Long rods hold together the plastic and aluminium housing of an air-driven pump. This one runs through the lower corners, where it also holds the pump's feet.

From the middle of the rod, the same towards both ends:
- The end case's outer face is at 154.4 mm and a foot 4 mm thick lies on it. Both have 11 mm holes.
- On the foot stands a stack of disc springs, bore 10.2 mm, 13.2 mm high when free and 11.7 mm when set.
- Then comes an M10 nut, 8.4 mm high.
- A plastic cap screws on the rod's end; its M10 thread runs from 20.5 to 30.5 mm off the foot.

Pull: 7.1 kN when set, up to 8.3 kN when the housing is hot. Acid fumes are about. 1,200 rods a year.

The springs' bore and the M10 nut settle the diameter at 10 mm. Bright stainless bar has that size already, so it only needs cutting to length, chamfering and threading at both ends. Stainless 304 also stands up better than plain steel to fumes that get past the covers.

The length is 370.8 mm, so 27 mm stands out of each foot. Springs and nut take 20.1 mm of that when set. The cap's thread then holds on 6.5 mm, about four turns. Before tightening, with the springs free, the nut still sits fully on its thread. A 1 mm chamfer leads nut and cap on.

The thread is the weakest section, with 58 mm²: 8.3 kN gives 143 MPa, against a yield of about 210 MPa even for soft 304.

The part in build123d (millimetres):

```python
"""Lower tie rod."""

from build123d import *

BODY_HALF = 41
MID_L = 48
CUP_L = 47
FLANGE_T = 14
CROSS_H = 4
JOINT_GAP = 0.4  # gap between the housing's middle part and the next one, on each side
TIE_D = 10
TIE_OUT = 27
TIE_CHAMFER = 1
FOOT_T = 4
MID_X = BODY_HALF + JOINT_GAP
MOUTH_X = MID_X + MID_L
END_L = CUP_L + FLANGE_T + CROSS_H
PAD_X = MOUTH_X + END_L
UPPER_TIE_L = 2 * (PAD_X + TIE_OUT)
LOWER_TIE_L = UPPER_TIE_L + 2 * FOOT_T
length = LOWER_TIE_L

with BuildPart() as rod:
    Cylinder(TIE_D / 2, length)
    chamfer(rod.edges().filter_by(GeomType.CIRCLE), TIE_CHAMFER)

result = rod.part
```
